- Takes the four M5 screws that hold a door to its hinge. The door's edge is only 1.5 mm steel sheet, too thin for threads.
- Datum: the inner face of that sheet, and a welded steel frame tube standing square to it. 
- Screws: in a row 12 mm from the tube's face, 118.5 mm apart, centred on the door's height. They reach 6 mm beyond the sheet's inner face.
- Load: if the open door is pushed against its stops, about 1 kN of pull on each screw.
- Room: 13.5 mm from the sheet to a glass pane, of which a rubber block needs 7. At most 19 mm out from the tube. Fittings in the door's corners limit the length to 400 mm.
- The door stands in clean indoor air.
- 600 a year.

One bar for all four screws needs no loose nuts and stiffens the thin sheet along the hinge. Flat mild steel, 18 x 6 mm, is sawn to 380 mm, and drilled and tapped in a jig. It welds readily to the frame tube.

- **6 mm thick:** this uses the whole reach of the screws and leaves 7.5 mm for the 7 mm block. Over six millimetres of M5 thread, 1 kN makes less than 20 MPa of shear.
- **18 mm wide:** one edge rests on the tube. The holes lie 3 mm off the bar's middle, which puts them 12 mm from the tube.
- **380 mm long:** the outer holes are 355.5 mm apart, so almost 10 mm of bar remains beyond each, and the ends stay clear of the corner fittings.

The part in CadQuery (millimetres):

```python
"""Hinge bar. It lies on the door's sheet at z = 0, and its edge at y = 9 rests on the frame tube; x runs along the door's height."""

import cadquery as cq

DOOR_T = 1.5
DOOR_Y = 643
DOOR_SCREW_Y = 614.5
HINGE_PITCH = 118.5
HINGE_ZS = [(k - 1.5) * HINGE_PITCH for k in range(4)]
SEAT_H = 15
SEAT_Y = DOOR_Y - DOOR_T - SEAT_H
BAR_W = 18
BAR_T = 6
HINGE_BAR_L = 380
BAR_HOLE_Y = DOOR_SCREW_Y - SEAT_Y + BAR_W / 2
length = HINGE_BAR_L
screws = HINGE_ZS

bar = (
    cq.Workplane("XY")
    .box(length, BAR_W, BAR_T, centered=(True, True, False))
    .faces(">Z")
    .workplane(origin=(0, 0, 0))
    .pushPoints([(x, BAR_HOLE_Y) for x in screws])
    .hole(5)  # tapped M5
)

result = bar
```
